A single-acting lift cylinder needs a head that guides its rod and can be unscrewed for service. Heights are from the top end of the barrel.

- Rod: 50.8 mm, chromed.
- The barrel's mouth has a ground seat, 64 mm in diameter and 8 mm deep. Above the barrel a welded collar has an M72 × 2 thread from 19 to 49 mm. A filtered vent enters it at 14 mm, where the collar is wider than the seat.
- Rod bush: wrapped, PTFE-lined, 31.75 mm long, for a 55.57 mm seat. Wiper: 59 mm outside, 7 mm high, with a lip that stands out 3 mm.
- The space round the rod holds air and must breathe.
- At full lift the piston's 60.9 mm end stops here with up to 57 kN.
- With the mast down, the rod's end is 74 mm up; gland and wiper stay below it.

40 a year, outdoors.

Guidance must be true to the bore, and a thread centres poorly. So a 63.94 mm pilot reaches 8 mm into the barrel's ground seat, and pilot, thread and bush seat are turned in one chucking. Continuous-cast iron tube suits that: it cuts cleanly and comes with a hole.

The piston meets the pilot's end on about 417 mm²: 137 MPa in compression, which cast iron bears well. About 22 mm of full thread holds the same 57 kN at roughly 24 MPa in shear.

Below the bush the bore opens to 56.4 mm as an airway. A 3 mm cross hole at 14 mm leads out into the wider ring of the collar, so it need not line up with the vent when the gland is tight.

The wiper sits in the top. The 88 mm head ends at 67 mm and the wiper's lip at 70 mm, under the limit of 74. Two 6 mm holes take a pin spanner.

The model, in CadQuery:

```python
"""Cylinder gland."""

import cadquery as cq

BORE = 63.5
ROD_D = 50.8
VENT_Z, VENT_D = 14, 3  # the room round the rod breathes through gland and collar, above the barrel and clear of the piston seal's way in
GLAND_PILOT, PILOT_D = 8, 64  # centres the rod's guide in a seat that is ground true to the honed bore
GLAND_THREAD = 72
THREAD_Z = 19
GLAND_L = 49
GLAND_HEAD = 18
WIPER_D, WIPER_H = 59, 7
ROD_BUSH_SEAT = 55.57
ROD_BUSH_L = 31.75
ROD_BUSH_TOP = 56

lip, seat, pilot, thread, top = ROD_D / 2 + 0.5, ROD_BUSH_SEAT / 2, PILOT_D / 2 - 0.03, GLAND_THREAD / 2, GLAND_L + GLAND_HEAD
airway, mouth = seat + 0.4, ROD_BUSH_TOP - ROD_BUSH_L

gland = (
    cq.Workplane("XZ")
    .polyline([
        (airway, -GLAND_PILOT), (pilot - 1, -GLAND_PILOT), (pilot, 1 - GLAND_PILOT), (pilot, THREAD_Z + 1),
        (thread - 2, THREAD_Z + 1), (thread, THREAD_Z + 3), (thread, GLAND_L - 5), (thread - 1.6, GLAND_L - 5),
        (thread - 1.6, GLAND_L), (44, GLAND_L), (44, top - 1), (43, top),
        (WIPER_D / 2, top), (WIPER_D / 2, top - WIPER_H), (lip, top - WIPER_H), (lip, ROD_BUSH_TOP),
        (seat, ROD_BUSH_TOP), (seat, mouth), (airway, mouth - 2),
    ])
    .close()
    .revolve(360, (0, 0), (0, 1))
)
vent = cq.Workplane("YZ", origin=(0, 0, VENT_Z)).circle(VENT_D / 2).extrude(BORE)
pin_holes = cq.Workplane("XY", origin=(0, 0, top)).rarray(74, 1, 2, 1).circle(6 / 2).extrude(-8)  # for a pin spanner

result = gland.cut(vent).cut(pin_holes)
```
